Needed: a backing for the drying pad at the tail of a window cleaning robot, 100,000 a year. Coordinates start on the glass under the robot's middle, with x forward, y sideways and z off the glass.

- The pad spans x −105.5 to −72 and y ±112, with rear corners of 36 mm radius. Its back lies at z 4, where it is squeezed by 0.5 mm. It presses with about 10 N and drags with 3 N.
- Four hook tapes, 20 × 14 × 0.8 mm, hold the pad.
- The chassis floor is at z 12. It offers holes for 2.9 mm screws at (−80, ±58) only.
- From the floor hang a keel down to z 6.4 at x −74.2 to −72, and two 6.6 mm bosses down to z 9 at (−95.3, 27.3) and (−95.3, −8.7).
- Plunger guides, 14.2 mm across, pass at (−88, ±88).
- A screwdriver needs 7 mm at (−90, ±39.5).
- It gets wet with detergent.

With only two screws, 116 mm apart, the ends are the problem. A bare 2 mm ABS plate would overhang each post by 48 mm and bend about 0.6 mm under its share of 10 N, more than the pad's 0.5 mm squeeze. The pad would hardly press there.

So ribs 1.6 mm thick and 6 mm high stand on the plate and reach the chassis floor, which backs them directly. One row runs at x −88, with gaps for the screwdriver's holes; the other runs at x −78 out to y ±101. Both miss the hanging bosses and the keel.

The plate is moulded, 30.5 × 221 mm, 1.5 mm inside the pad all round. Two hollow posts sink the screw heads. The hook tapes lie flush in 0.8 mm pockets, and 14.6 mm holes clear the plunger guides.

The part in build123d (millimetres):

```python
"""Rear pad plate."""

import math
from build123d import *

THIN = 2
DRAFT = 1
LEAD_IN = 0.4
CLEAR = 3.2
HEAD_ROOM = 6.4
REAR, FRONT, HALF_WIDTH = -105.5, 112.5, 105.5
REAR_R, FRONT_R = 36, 13
COVER_SCREWS = [(x, s * y) for x, y in ((-90, 39.5), (35, 38), (78, 91)) for s in (1, -1)]
ACCESS_D = 7
FLOOR_Z = 12
ROLLERS = [(109.5, 108), (109.5, -108)]
PAD_Z = 4
FRONT_PAD, REAR_PAD = (57, 113.5, 113.5), (REAR, -72, 112)  # from, to, half width
ROLLER_BAY_R = 15
PLATE_INSET, PLATE_POST_D = 1.5, 9.6
REAR_POSTS = [(-80, 58), (-80, -58)]
REAR_PLATE_RIBS = [(-88.8, -87.2, y0, y1) for y0, y1 in ((-78, -45), (-34, 34), (45, 78))] + [(-78.8, -77.2, y0, y1) for y0, y1 in ((-101, -62), (62, 101))]
HOOK_TAPE = (20, 14, 0.8)
FRONT_TAPES, REAR_TAPES = [[(x, s * y) for x, y in spots for s in (1, -1)] for spots in (((78, 103), (78, 45)), ((-89, 70), (-89, 20)))]
PLUNGERS = [(92, 88), (92, -88), (-88, 88), (-88, -88)]  # ahead of the tracks and behind them, on their centre lines
GUIDE_D = 14.2
UP = (Align.CENTER, Align.CENTER, Align.MIN)
CUT = Mode.SUBTRACT


def tan(degrees):
    return math.tan(math.radians(degrees))


def peg(spots, d, z0, z1, mode=Mode.ADD, draft=DRAFT):
    """Round bosses or cored holes, d across at z0 and narrowing toward z1."""
    high = abs(z1 - z0)
    with Locations(*[Location((x, y, z0), (0 if z1 > z0 else 180, 0, 0)) for x, y in spots]):
        if draft:
            Cone(d / 2, d / 2 - high * tan(draft), high, align=UP, mode=mode)
        else:
            Cylinder(d / 2, high, align=UP, mode=mode)


def bore(spots, d, z0, z1, lead_in=LEAD_IN):
    """Parallel holes from z0 to z1, with a lead-in at z0."""
    peg(spots, d, z0, z1, CUT, 0)
    if lead_in:
        peg(spots, d + 2 * lead_in, z0, z0 + math.copysign(lead_in, z1 - z0), CUT, 45)


def stand(outline, z0, z1, mode=Mode.ADD, draft=DRAFT):
    """Walls, ribs or pockets: the outline at z0, narrowing toward z1."""
    prism = extrude(outline, abs(z1 - z0), dir=(0, 0, 1), taper=draft, mode=Mode.PRIVATE)
    add((prism if z1 > z0 else prism.mirror(Plane.XY)).moved(Pos(0, 0, z0)), mode=mode)


def boxes(*limits, radius=0):
    """Rectangles, each from x0 to x1 and y0 to y1."""
    with BuildSketch(mode=Mode.PRIVATE) as sketch:
        for x0, x1, y0, y1 in limits:
            with Locations(((x0 + x1) / 2, (y0 + y1) / 2)):
                RectangleRounded(x1 - x0, y1 - y0, radius) if radius else Rectangle(x1 - x0, y1 - y0)
    return sketch.sketch


def pads(spots, long, wide, radius=0):
    """Rectangles of one size, centred on the spots."""
    return boxes(*[(x - long / 2, x + long / 2, y - wide / 2, y + wide / 2) for x, y in spots], radius=radius)


def plan(inset=0, front=FRONT, half=HALF_WIDTH, front_r=FRONT_R):
    """The robot's outline on the glass: round behind, nearly square in front."""
    with BuildSketch(mode=Mode.PRIVATE) as sketch:
        add(boxes((REAR + inset, front - inset, inset - half, half - inset)))
        fillet(sketch.vertices().group_by(Axis.X)[0], REAR_R - inset)
        fillet(sketch.vertices().group_by(Axis.X)[-1], front_r - inset)
    return sketch.sketch


def pad_outline(pad, inset=0):
    x0, x1, half = pad
    with BuildSketch(mode=Mode.PRIVATE) as sketch:
        add(plan(inset, FRONT_PAD[1], half))
        add(boxes((x0 + inset, x1 - inset, -2 * half, 2 * half)), mode=Mode.INTERSECT)
        with Locations(*ROLLERS):
            Circle(ROLLER_BAY_R + inset, mode=CUT)
        with Locations(*PLUNGERS):
            Circle(GUIDE_D / 2 + 0.2, mode=CUT)
    return sketch.sketch


limits = REAR_PAD
posts = REAR_POSTS
tapes = REAR_TAPES
ribs = REAR_PLATE_RIBS

with BuildPart() as plate:
    stand(pad_outline(limits, PLATE_INSET), PAD_Z, PAD_Z + THIN, draft=0)
    peg(posts, PLATE_POST_D, PAD_Z + THIN, FLOOR_Z)
    if ribs:
        stand(boxes(*ribs), PAD_Z + THIN, FLOOR_Z)
    peg(posts, HEAD_ROOM, PAD_Z, FLOOR_Z - THIN, CUT)
    bore(posts, CLEAR, FLOOR_Z - THIN, FLOOR_Z, 0)
    stand(pads(tapes, HOOK_TAPE[0] + 0.4, HOOK_TAPE[1] + 0.4), PAD_Z, PAD_Z + HOOK_TAPE[2], CUT)  # the hook tape lies flush
    bore(COVER_SCREWS, ACCESS_D, PAD_Z, PAD_Z + THIN, 0)  # the cover comes off with only the pads pulled away

result = plate.part
```
